At the top of a pipette's handle, this piece guides the upper end of the volume thumbwheel and keeps it from rising out. Measured downward from a ledge in the housing, the recess above the ledge is 21.2 mm across and the bore below it 20.45 mm, narrowing to 20.33 mm at 6.1 mm, where two opposite thumb openings have just broken through the wall, their upper edges at about 5.9 mm; the wheel has a 15.8 mm neck from 1.3 to 4.4 mm, then a shoulder and a drum of about 17.2 mm. The wheel turns by hand and is pressed upward by a 1.3 N spring, and by an estimated 6 N more while its lock is pushed up; everything is autoclaved at 121 °C and wiped with ethanol, and the yearly need is 10,000, fitted after the wheel is in place.

The wheel goes in first, so its upper bearing has to be a separate piece that closes the bore behind it. A moulded PVDF bush can do this with its own snaps: it bears steam and ethanol and is tough enough to bend.

A 2 mm flange, 21 mm across, rests on the ledge. The sleeve below has a 16 mm bore, 0.2 mm over the wheel's neck, and ends at 4.4 mm, where the wheel's shoulder meets it.

Two tongues, 4 mm wide and about 1 mm thick, reach down to the thumb openings. Their barbs hook under the upper edges at 6.1 mm, leaving about 0.2 mm of play. On the way in each barb bends inward 0.54 mm, and the drum leaves it about 0.65 mm. But the tongue runs on to 7.4 mm, and its end swings in 0.54 × (1 + 1.5 × 1.3 / 6.1) = 0.71 mm where the drum leaves a straight inner face 0.64 mm, so that it would scrape the drum by about 0.07 mm. The tongue's inner face is therefore bevelled from the barb down, which takes 0.2 mm off the end; that leaves 0.5 mm of plastic there and clears the drum by about 0.13 mm. Slits free the tongues right up to the flange, which keeps the strain near 1.5 × 1.05 × 0.54 / 6.1² = 2.3%. The flange's bore has four notches.

The model, in build123d:

```python
"""Top bush. Stations count down the handle, with the ledge at 3.2. The model's z points down too, from the flange's top, so there the ledge is at z = 2."""

from build123d import *

BORE_D = 19.8
WHEEL_D = 17.5
DRUM_TOP = 7.6
BUSH_TOP, BUSH_SEAT, BUSH_D, BUSH_BORE = 1.2, 3.2, 21, 16
BARB_AT, BARB_H, LEG_W = 9.3, 0.6, 4
END_BEVEL = 0.2  # off the inside of each tongue's end, which swings in further than its barb and must pass the drum
CUT = Mode.SUBTRACT


def spin(outline, mode=Mode.ADD, zero=0):
    """Revolves a closed outline of (station, diameter) corners about z."""
    return revolve(Face(Wire.make_polygon([(d / 2, 0, s - zero) for s, d in outline])), Axis.Z, mode=mode)


def level(z):
    return Plane.XY.offset(z)


end, barb = DRUM_TOP, BORE_D + 0.4
with BuildPart() as bush:
    spin([(BUSH_TOP, BUSH_BORE + 0.8), (BUSH_TOP, BUSH_D - 0.8), (BUSH_TOP + 0.4, BUSH_D), (BUSH_SEAT, BUSH_D), (BUSH_SEAT, barb), (BARB_AT, barb), (BARB_AT, barb + 2 * BARB_H),
          (BARB_AT + 0.2, barb + 2 * BARB_H), (BARB_AT + 1.3, barb - 0.3), (BARB_AT + 1.3, WHEEL_D + 1 + 2 * END_BEVEL), (BARB_AT, WHEEL_D + 1), (end, WHEEL_D + 1), (end, BUSH_BORE + 0.1), (BUSH_SEAT, BUSH_BORE), (BUSH_TOP + 0.4, BUSH_BORE + 0.05)], zero=BUSH_TOP)
    with BuildSketch(level(end - BUSH_TOP)):  # two barbed tongues remain
        Circle(12)
        Rectangle(30, LEG_W, mode=CUT)
    extrude(amount=5, mode=CUT)
    with BuildSketch(level(BUSH_SEAT - BUSH_TOP)):
        Rectangle(30, LEG_W + 2)
        Rectangle(30, LEG_W, mode=CUT)
        Rectangle(WHEEL_D + 0.6, LEG_W + 1)
    extrude(amount=8, mode=CUT)
    with BuildSketch(), PolarLocations(BUSH_BORE / 2, 4, 45):
        Rectangle(2.2, 2)
    extrude(amount=BUSH_SEAT - BUSH_TOP, mode=CUT)

result = bush.part
```
